- Middle rib of a machine base: it parts two fork pockets and ties the deck above to the pocket floor below.
- Deck underside and pocket floor are 160 mm apart.
- At both ends it meets an 8 mm cap. The caps' outer faces are 1,140 mm apart.
- Ballast slabs hang under the deck on both sides, their inner edges 80 mm from the rib's centre plane.
- A column stands over its middle and brings a tilting moment of 2.5 kN m. Take it that the rib may have to carry all of this along its length.
- Truck forks may knock its sides.
- Indoors, powder dust. 60 a year.

A closed box suits a rib that is bent along its length and hit from the side. A single flat would be far weaker sideways. Stock box section, 120 x 160 mm with 5 mm wall in S235, fills the height between deck and floor, so one saw cut at each end makes the part.

The length is 1,140 less two 8 mm caps: 1,124 mm.

For bending, the section modulus is about 125,000 mm³ with the corner radii left out. The full 2.5 kN m then gives 20 MPa, far below the steel's 235 MPa, so a thicker wall isn't needed. The 120 mm width leaves 20 mm to the ballast slab on each side.

The part in CadQuery (millimetres):

```python
"""Spine, the middle rib, drawn standing on one end: its length runs along z from 0, and +y points up to the deck."""

import cadquery as cq

POCKET_Y = 1140
POCKET_H = 160
POCKET_T = 8
SPINE_W, SPINE_WALL = 120, 5
LENGTH = POCKET_Y - 2 * POCKET_T


def bar(w, h, radius):
    return cq.Workplane("XY").rect(w, h).extrude(LENGTH).edges("|Z").fillet(radius)


spine = bar(SPINE_W, POCKET_H, 2 * SPINE_WALL).cut(
    bar(SPINE_W - 2 * SPINE_WALL, POCKET_H - 2 * SPINE_WALL, SPINE_WALL)
)

result = spine
```
